Design the white surround through which a depth camera looks out of a robot's base cover. It should close the opening flush and hold the camera.

The cover is a 3 mm plastic bowl, 270 in radius at this height. Its opening is an oblong, 76 x 30, cut along the camera's line of sight, which points 20 degrees upward. Datum is a point on the centre line, 260 ahead of the base's axis and 202 above the floor; the opening's middle is 1.5 below it, square to the line of sight.

The camera's three lens barrels are 10.4 across, at -23, 2 and 23 from the centre line, plus to the robot's left, with their faces 0.3 behind the datum. Its body, 66 x 16, starts 2.3 behind the datum. Its ears bear 12 behind the datum and take 2.9 mm tapping screws at ±41. It weighs 35 g.

Visitors' shoes and cleaning cloths will touch the front. 300 a year, fitted from behind.

The front must follow a curved bowl while the camera sits square to a line tilted by 20 degrees. Bent sheet can't do both, and the part is small, so one simple mould is worth its price. I choose white polycarbonate, which stands kicks.

The outer face continues the bowl's surface. The plug is 0.1 smaller than the opening all round, measured 5 behind the datum, and tapers by 1 degree from there, so the gap at the outer face is 0.24 at the bottom and 0.46 at the top. Behind the cover a flange, 96 x 40 and 2 thick, follows the inner skin with 0.2 left for adhesive; it laps the opening by 10 at the ends and about 5 above and below.

A funnel narrows from the front to a flat floor of 64 x 18 at the datum, which keeps the surround out of the lenses' view. Three 11 mm holes clear the barrels by 0.3. Two bosses reach back to the camera's ears, with tapered holes for the screws. All of it draws along the line of sight, so the mould needs no slides.

CAD program (CadQuery, mm):

```python
"""Three-eye window, about the brief's datum: x to the robot's left, z forward along the line of sight, y upward and square to both."""

import math
import cadquery as cq


def sin(degrees):
    return math.sin(math.radians(degrees))


def cos(degrees):
    return math.cos(math.radians(degrees))


def pair(x, y=0):
    return [(x, y), (-x, y)]


WALL = 3
BOND = 0.2
BASE_R, BASE_WIDEST = 270, 226.5
SKIRT_R, SKIRT_TURN = 520, 12  # radius and angle of the arc from the widest line down
WINDOW_Z, WINDOW_V, WINDOW_SIZE, WINDOW_FLOOR = 204, -1.5, (76, 30), (64, 18)
WINDOW_FLANGE, WINDOW_WALL = (96, 40), 2
EYE_TILT = 20
EYES = cq.Plane((0, -260, 202), (1, 0, 0), (0, -cos(EYE_TILT), sin(EYE_TILT)))  # floor of the window's recess
EYE_XS, EYE_D = (-23, 2, 23), 11
DEPTH_CAMERA_SEAT = 12
DEPTH_CAMERA_SCREW = 41


def bowl(inset):
    """The base as one solid, from its widest line down past the window."""
    radius = SKIRT_R - inset

    def flank(angle):
        return (BASE_R - SKIRT_R + radius * cos(angle), BASE_WIDEST - radius * sin(angle))

    return (
        cq.Workplane("XZ")
        .moveTo(0, BASE_WIDEST)
        .lineTo(*flank(0))
        .threePointArc(flank(SKIRT_TURN / 2), flank(SKIRT_TURN))
        .lineTo(0, flank(SKIRT_TURN)[1])
        .close()
        .revolve(360, (0, 0, 0), (0, 1, 0))
    )


def window_recess():
    """The funnel before the eyes, and their three holes."""
    mouth = cq.Plane(
        EYES.toLocalCoords(cq.Vector(0, -BASE_R - 0.5, WINDOW_Z)),
        (1, 0, 0),
        (0, -sin(EYE_TILT), cos(EYE_TILT)),
    )
    funnel = (
        cq.Workplane("XY")
        .slot2D(*WINDOW_FLOOR)
        .copyWorkplane(cq.Workplane(mouth))
        .slot2D(WINDOW_SIZE[0] - 3, WINDOW_SIZE[1] - 1.5)
        .loft(ruled=True)
    )
    holes = (
        cq.Workplane("XY")
        .pushPoints([(x, 0) for x in EYE_XS])
        .circle(EYE_D / 2)
        .extrude(-WINDOW_WALL)
    )
    return funnel.union(holes)


def bowl_at_eyes(inset):
    return cq.Workplane(obj=bowl(inset).val().moved(EYES.location.inverse))


behind = WALL + BOND

pane = (
    cq.Workplane("XY", origin=(0, WINDOW_V, -5))
    .slot2D(WINDOW_SIZE[0] - 0.2, WINDOW_SIZE[1] - 0.2)
    .extrude(25, taper=1)
    .intersect(bowl_at_eyes(0))
)

flange = (
    cq.Workplane("XY", origin=(0, WINDOW_V, 0))
    .slot2D(*WINDOW_FLANGE)
    .extrude(25, both=True)
    .intersect(bowl_at_eyes(behind))
)

# the cup round the recess and the camera's bosses
seats = cq.Workplane("XY", origin=(0, 0, -DEPTH_CAMERA_SEAT)).pushPoints(pair(DEPTH_CAMERA_SCREW))
boss = cq.Solid.makeCone(3, 3.3, 20)
screw_hole = cq.Solid.makeCone(1.2, 1.05, DEPTH_CAMERA_SEAT)
cup = (
    cq.Workplane("XY", origin=(0, 0, -WINDOW_WALL))
    .slot2D(*(size + 2 * WINDOW_WALL for size in WINDOW_FLOOR))
    .extrude(20, taper=-15)
    .union(seats.eachpoint(lambda loc: boss.moved(loc), True))
    .cut(seats.eachpoint(lambda loc: screw_hole.moved(loc), True))
    .intersect(bowl_at_eyes(behind + WINDOW_WALL / 2))
)

window = (
    pane.union(flange)
    .cut(bowl_at_eyes(behind + WINDOW_WALL))
    .union(cup)
    .cut(window_recess())
)

result = window
```
